700 a year, 35 in each magazine: a bracket that carries the ends of two tool shelves on a column 100 mm wide.

Datum: the column's face, the shelf's underside and the column's middle.
- Column: four M10 threads, 31 to either side, 36 and 102 below the datum.
- Two jack screws under the bracket set its height and level. Their heads lie 9 before the column, 31 to either side, 122 down.
- Shelves: M10 screws come from above, 55 and 140 before the column, 29 to either side.
- Tool tapers hang through the shelves 98 to either side, 221 before the column, 70 thick.

The load is 150 kg of tools and 25 kg of shelf, at worst 221 before the column. Coolant mist. Height must be adjustable by about a millimetre.

An angle with a rib suits sand casting, and 700 a year repay a pattern. Cast iron is enough because the rib puts the highest stress in compression. The load makes 175 × 9.81 × 0.221 = 0.38 kN m at the column; the rib's edge stays under 30 MPa along its length.

The bracket is cast on its side. Its inner faces and front draw by 1 mm from the middle toward each side, so both mould halves lift off. Only the back, top and underside are milled, the last two square to the first, because they meet column, shelf and jack screws.

Both legs are 12 thick at their sides. The upper one is 170 long and 100 wide, which stays clear of the hanging tapers. Measured from the top face, the 10 mm rib deepens from 34 at the front to about 112 where it meets the back leg. Holes of 12 for the M10 screws leave 1 mm each way for the jack screws to level it. Their spotfaces leave 10 mm under the heads.

The part in CadQuery (millimetres):

```python
"""Shelf bracket."""

import cadquery as cq

COLUMN_R = 2100
COLUMN_W = 100


def grid(us, vs):
    return [(u, v) for u in us for v in vs]


HALF = COLUMN_W / 2
BRACKET_L, BRACKET_H, BRACKET_T, BRACKET_RIB = 170, 122, 12, 10
BRACKET_SCREWS = grid((-31, 31), (-36, -102))
SHELF_SCREW_R, SHELF_SCREW_Y = (1960, 2045), 29


def bracket_body():
    """An angle with a middle rib; its cast faces draw 1 mm toward each side."""
    def section(y, draw):
        wall = BRACKET_T + draw
        return (
            cq.Workplane("XZ", origin=(0, y, 0))
            .moveTo(0, 0)
            .lineTo(-BRACKET_L - draw, 0)
            .lineTo(-BRACKET_L - draw, -wall)
            .lineTo(-wall - 5, -wall)
            .tangentArcPoint((5, -5))
            .lineTo(-wall, -BRACKET_H)
            .lineTo(0, -BRACKET_H)
            .close()
            .val()
        )

    def rib(y, draw):
        return (
            cq.Workplane("XZ", origin=(0, y, 0))
            .polyline([(-5, -5), (2 - BRACKET_L - draw, -5), (2 - BRACKET_L - draw, -34 - draw), (-28, -100 - draw), (-5, -118 - draw)])
            .close()
            .val()
        )

    angle = cq.Solid.makeLoft([section(-HALF, 0), section(0, 1), section(HALF, 0)], True)
    middle = cq.Solid.makeLoft([rib(-BRACKET_RIB / 2, 0), rib(0, 0.3), rib(BRACKET_RIB / 2, 0)], True)
    return cq.Workplane(obj=angle).union(cq.Workplane(obj=middle))


result = (
    bracket_body()
    # column screws, with flat counterbores behind
    .copyWorkplane(cq.Workplane("YZ"))
    .pushPoints(BRACKET_SCREWS)
    .hole(12, BRACKET_T + 3)
    .copyWorkplane(cq.Workplane("YZ", origin=(-BRACKET_T - 8, 0, 0)))
    .pushPoints(BRACKET_SCREWS)
    .circle(20 / 2)
    .cutBlind(10)
    # M10 shelf screws
    .copyWorkplane(cq.Workplane("XY"))
    .pushPoints(grid([r - COLUMN_R for r in SHELF_SCREW_R], (-SHELF_SCREW_Y, SHELF_SCREW_Y)))
    .hole(10, BRACKET_T + 5)
)
```
